An underwater tracked carrier has two spring dampers at each end, side by side. Their inner eyes sit between the end bulkhead and a second plate, which is this part.

- Datum: the line through both eyes, and the machine's centreline.
- Eyes: 21 mm each side of the centreline, on M8 bolts that run fore and aft. The bulkhead and this part are 28 mm apart.
- A bridge plate, 28 long, 56 wide and 8 thick, joins the two. Its top face is 22 mm below the eyes.
- Each damper has a 42 mm spring seat that starts 14 mm outboard of its eye, and the damper tilts by up to 9 degrees.
- Load: 4950 N from each damper, nearly level and towards the centreline, shared equally with the bulkhead. One side may act alone.
- Fresh or salt water. 240 a year.

This plate puts the damper bolts in double shear, so it takes half of 4950 N at each eye, or 2475 N.

I cut it by laser from 8 mm S355, the bridge's thickness, and paint it with the welded frame. Bearing pressure at a bolt is 2475 / (8 × 8) = 39 MPa. If one damper acts alone, the plate bends above the bridge: 2475 N × 22 mm on a section 62 x 8 gives 11 MPa.

Clearance sets the outline more than strength does. The plate ends 10 mm outboard of each eye, because the damper's spring seat begins at 14 and comes closer as it tilts. At 62 wide it stands 3 mm past the bridge on each side. It also reaches 4 mm below the bridge, which leaves a ledge for the weld all round.

The holes are 8.3 mm, so two bolts go through both plates after welding. The corners are rounded by 4 mm.

The model, in CadQuery:

```python
"""Clevis cheek."""

import cadquery as cq

SIDES = (-1, 1)
PLATE = 8  # bulkheads and all that carries a shock's bolt
CREST = [(62, 221), (32, 233), (31, 266)]  # y, z of the bulkhead's peak
BRIDGE_Z = 225
INNER_EYE = (21, 255)
EYE_BOLT = 8

half = [(CREST[-1][0], z - INNER_EYE[1]) for z in (BRIDGE_Z - 4, CREST[-1][1])]

result = (
    cq.Workplane("XY")
    .polyline(half + [(-y, z) for y, z in half[::-1]])
    .close()
    .extrude(PLATE / 2, both=True)
    .edges("|Z")
    .fillet(4)
    .faces(">Z")
    .workplane(origin=(0, 0, 0))
    .pushPoints([(k * INNER_EYE[0], 0) for k in SIDES])
    .hole(EYE_BOLT + 0.3)
)
```
